The scrubbing brush of a pool robot gets its torque at one end, through this piece. Measured outward from the end of the brush tube: the tube is 40 mm across with a 35.6 mm bore and six inner ribs, 2.2 mm wide and 2 mm high. A plain bearing from 4 to 35 mm has a 12.3 mm bore that narrows by 0.6 degrees a side outward. A moulded pinion of 13 teeth, module 2, sits from 38 mm on. Its bore is 16 mm deep, 10.1 mm across with two flats 8.1 mm apart, and tapers by 0.55 degrees a side; a 2.5 mm web with a hole closes its end. When the brush jams, the pinion passes 1.9 N m, and its teeth push sideways with 155 N at 47 mm. The tube must flood. It runs at 120 rpm in pool water; 100,000 a year.

The pinion's seat decides this part. It overhangs the bearing, so a jam both twists and bends it. Taking the seat's root as a round of 8.1 mm, 1.9 N m gives 18 N/mm² of shear, and 155 N at 9 mm gives 27 N/mm² of bending. Together that is about 41 N/mm², under acetal's yield of some 65. Flats only 6 mm apart would more than double it on the same reckoning. Radii of 0.5 mm ease the flats' roots.

Acetal suits the journal, which runs wet at 12 mm with 0.3 mm of play and tapers with its bearing. The seat's taper matches the pinion's bore, so the pinion seats without rocking, and a 3.5 mm screw in the end holds it.

A slotted plug 20 mm long takes the tube's ribs, and six holes in its flange flood the tube. The journal is cored from inside to a wall of about 3 mm, and stops short of the seat, which stays solid apart from the screw's hole.

The part in FreeCAD (millimetres):

```python
"""Brush drive adapter."""

import FreeCAD as App
import Part
from FreeCAD import Vector
from math import cos, radians, sin, tan

WALL, DRAFT, SEAT_DRAFT = 3, 1, 0.6
PLAY = 0.3
SMALL_PILOT = 2.8
PINION_Y = 168
PINION_SEAT = 16
PINION_LEAD = 0.1
BRUSH_SEAT, SEAT_ROOT = (10, 8), 0.5  # the brush pinion's acetal seat and its size across two flats; the radius at their roots
BRUSH_D = 40
BRUSH_END = 130
TUBE_WALL = 2.2
TUBE_RIBS = 6
PLUG_L = 20
BRUSH_JOURNAL = 12
HOLDER_Y = (136, 152)


def polar(r, angle):
    return r * cos(radians(angle)), r * sin(radians(angle))


def rect(u0, u1, v0, v1, w):
    """A rectangular wire at level w."""
    return Part.makePolygon([Vector(u0, v0, w), Vector(u1, v0, w), Vector(u1, v1, w), Vector(u0, v1, w), Vector(u0, v0, w)])


def turned(edges):
    """A closed profile in the XZ plane revolved about the Z axis."""
    return Part.Face(Part.Wire(edges)).revolve(Vector(0, 0, 0), Vector(0, 0, 1), 360)


def around(shape, count):
    return [shape.rotated(Vector(0, 0, 0), Vector(0, 0, 1), 360 * k / count) for k in range(count)]


def lean(length, draft=SEAT_DRAFT):
    return length * tan(radians(draft))


def tube_plug(d):
    """Feature: the flange that closes a roller tube at z = 0, its flooding holes, and the slotted plug that drives the tube."""
    r = d / 2 - TUBE_WALL - PLAY
    rim = d / 2 + 2
    profile = Part.makePolygon([Vector(x, 0, z) for x, z in [
        (rim - 1, WALL), (0, WALL), (0, 0), (r - WALL, 0), (r - WALL + lean(PLUG_L), -PLUG_L), (r - 1, -PLUG_L),
        (r - lean(PLUG_L), 1 - PLUG_L), (r, 0), (rim, 0), (rim, WALL - 1)]])
    rounding = Part.Arc(Vector(rim, 0, WALL - 1),
                        Vector(rim - 1 + cos(radians(45)), 0, WALL - 1 + sin(radians(45))),
                        Vector(rim - 1, 0, WALL)).toShape()
    plug = turned(profile.Edges + [rounding])

    narrowing = lean(PLUG_L + 1)
    slot = Part.makeLoft([rect(r - 4, r + 1, -1.4, 1.4, -PLUG_L - 1),
                          rect(r - 4 + narrowing, r + 1 - narrowing, -1.4 + narrowing, 1.4 - narrowing, 0)], True, True)
    hole = Part.makeCylinder(3.5 / 2, WALL + 2, Vector(*polar(r - WALL - 2.3, 30), -1))
    for tool in around(slot, TUBE_RIBS) + around(hole, TUBE_RIBS):
        plug = plug.cut(tool)
    return plug.removeSplitter()


shoulder, seat = HOLDER_Y[0] - 2 - PLAY - BRUSH_END, PINION_Y - BRUSH_END
(seat_r, flat), top = ((size + PINION_LEAD) / 2 for size in BRUSH_SEAT), seat + PINION_SEAT

stem = turned(Part.makePolygon([Vector(x, 0, z) for x, z in [
    (0, 1), (10, 1), (10, shoulder), (BRUSH_JOURNAL / 2, shoulder),
    (BRUSH_JOURNAL / 2 - lean(seat - shoulder), seat - 0.5), (seat_r, seat), (0, seat), (0, 1)]]).Edges)
adapter = tube_plug(BRUSH_D).fuse(stem).removeSplitter()

bore_l = seat - WALL + 1
adapter = adapter.cut(Part.makeCone(3.3, 3.3 - lean(bore_l, DRAFT), bore_l, Vector(0, 0, -1)))

adapter = adapter.fuse(Part.makeCone(seat_r, seat_r - lean(PINION_SEAT, 0.55), PINION_SEAT, Vector(0, 0, seat))).removeSplitter()

beside_flat = Part.Face(Part.makePolygon([Vector(x, -BRUSH_JOURNAL, z) for x, z in [
    (flat, seat), (BRUSH_JOURNAL, seat), (BRUSH_JOURNAL, top), (flat - lean(PINION_SEAT, 0.55), top), (flat, seat)]]))
beside_flat = beside_flat.extrude(Vector(0, 2 * BRUSH_JOURNAL, 0))
root = [e for e in beside_flat.Edges if (e.CenterOfMass - Vector(flat, 0, seat)).Length < 0.01]
beside_flat = beside_flat.makeFillet(SEAT_ROOT, root)
for tool in around(beside_flat, 2):
    adapter = adapter.cut(tool)

# The cored hole for a thread-forming screw
pilot_l = PINION_SEAT - 1
adapter = adapter.cut(Part.makeCone(SMALL_PILOT / 2 - lean(pilot_l), SMALL_PILOT / 2, pilot_l, Vector(0, 0, seat + 1)))

result = adapter.removeSplitter()
Part.show(result)
```
